A traction battery of 24 cells stands in a steel trough, open at both ends. This part closes an end. Datum: the trough's middle and underside.

- Trough: 518 mm wide outside, 508 inside, walls 329 mm high. A flat lid lies on top.
- The full battery weighs about 380 kg. A crane lifts it by hooks at both ends, two at each; in the worst case two of the four carry it all.
- At one end two leads leave, 207.5 mm to each side and 307 mm high, through M20 glands.
- One lead, 11.8 mm thick, then runs across the outside at that height and needs a tie 75 mm from the middle.
- Both ends shall be interchangeable.
- 120 a year.

The end is a flat plate, 518 x 329 mm, laser-cut from 5 mm S235. It covers the trough's full outline, so it is welded along the edges without any fitting inside, and the lid lies level on it.

Two 30 mm holes take the hooks, 238 mm to each side and 30 mm below the top edge. If two hooks carry everything, each pulls with 1.9 kN. The 15 mm of steel above the hole shears on two planes of 75 mm², at about 12 MPa. Beside the hole, 6 mm of steel at each side carries the pull on 60 mm² in all, at about 32 MPa.

The glands get holes of 20.5 mm where the leads leave. Two holes of 8 mm, 20 mm apart, lie above and below the crossing lead. The 12 mm between them matches the cable, so a tie draws it flat against the plate.

That lead is why the lifting holes lie beyond the glands. Between gland and tie it runs 301 to 313 mm high, and a lifting hole reaches from 284 to 314 mm. A hook nearer the middle, say at 120 mm, would crush a live lead. At 238 mm, 6 mm of steel stays between the lifting holes and the glands' holes, and a hook that fills its hole still clears the glands' hexagons, 24 mm across flats, by over 2 mm. On the other side the hole ends 1 mm short of the trough's wall.

All holes are cut in both ends, which keeps one part number. At the other end the lead holes stay empty.

CAD program (build123d, mm):

```python
"""Tray end. With two lifting holes, two for the leads' glands and two for a cable tie.

Drawn flat about the plate's own middle, 164.5 above the trough's underside; y points up."""

from build123d import *

SIDES = (-1, 1)  # left, right; near, far
CELL = (198, 83, 280)
ROWS = 6
POLE_H = 20
LUG_GAP = 2
TRAY_Z, TRAY_T, TRAY_R, HEADROOM = 85, 5, 5, 44  # a pallet truck goes under the tray and draws it out
TRAY_W = ROWS * CELL[1] + 2 * TRAY_R
TRAY_H = TRAY_T + CELL[2] + HEADROOM
CELL_Z = TRAY_Z + TRAY_T
POLE_Z = CELL_Z + CELL[2] + POLE_H
TRAY_OUT = TRAY_W / 2 + TRAY_T
TRAY_TIE_Y = 75
TRAY_HOOK_Y = 238  # beyond the glands, as a lead crosses between them
BIG_GLAND = 20
GLAND_PLAY = 0.5


def strip(length, width, thickness, holes=(), snipe=0):
    """A rectangular plate about the origin; sniped corners clear the fillet welds."""
    with BuildPart() as part:
        with BuildSketch() as outline:
            Rectangle(length, width)
            if snipe:
                chamfer(outline.vertices(), snipe)
            for d, spots in holes:
                with Locations(*spots):
                    Circle(d / 2, mode=Mode.SUBTRACT)
        extrude(amount=thickness / 2, both=True)
    return part.part


lead_z = POLE_Z + LUG_GAP - TRAY_Z - TRAY_H / 2

result = strip(2 * TRAY_OUT, TRAY_H, TRAY_T, [(30, [(s * TRAY_HOOK_Y, TRAY_H / 2 - 30) for s in SIDES]), (8, [(TRAY_TIE_Y, lead_z + s * 10) for s in SIDES]),
                                            (BIG_GLAND + GLAND_PLAY, [(s * (ROWS - 1) * CELL[1] / 2, lead_z) for s in SIDES])])
```
